A sprung wheel carrier of an indoor robot slides up and down on 12 mm ground shafts, and its upward stroke must end softly after 14 mm. Taking the underside of the fixed block at the shaft's top as datum, the carrier's top face rests 78 mm below it, and a coil spring of 25.6 mm inside diameter surrounds the shaft over that whole length. When a sill throws the robot's weight on one wheel, each of its two shafts' stops takes up to 250 N; 6,000 stops are needed a year.

Between the carrier's two springs 54 mm are free, but a buffer there would need a thread in the block. In the sleeve between shaft and spring a stop needs no fastener, so it is a length of natural rubber tube. Cutting extruded tube needs no mould, and the length can be changed at the saw.

It is 78 − 14 = 64 mm long and sits against the block. The 11.7 mm bore grips the 12 mm shaft, so the stop stays up there without a fastener. Extruded bores vary by about 0.5 mm either way, so a wide one may slip down onto the carrier; the stroke still ends after 14 mm. The outside diameter of 24 mm leaves 0.8 mm to the spring all round.

The section is 345 mm², so 250 N presses it with 0.7 MPa. Rubber keeps its volume: it can shorten by about 9 mm before it fills the spring, and the coils then hold the bulge. How often the coils can rub it is to be tested.

The part in build123d (millimetres):

```python
"""Bump stop. Its lower end is at z = 0; the block's underside, the datum, is at z = 64."""

from build123d import *

RING_Z1 = 231
DECK_T = 3
DECK_TOP = RING_Z1
DECK_Z = DECK_TOP - DECK_T
GUIDE_D = 12
CARRIER_H = 70
CARRIER_Z = 65
BLOCK_T = 15
BLOCK_Z = DECK_Z - BLOCK_T
BUMP = 14
STOP_D = 24
STOP_BORE = GUIDE_D - 0.3
SPRING_Z = CARRIER_Z + CARRIER_H
SPRING_L = BLOCK_Z - SPRING_Z
BUMP_STOP_L = SPRING_L - BUMP
UP = (Align.CENTER, Align.CENTER, Align.MIN)
outer = STOP_D
bore = STOP_BORE
length = BUMP_STOP_L

with BuildPart() as piece:
    Cylinder(outer / 2, length, align=UP)
    Hole(bore / 2)

result = piece.part
```
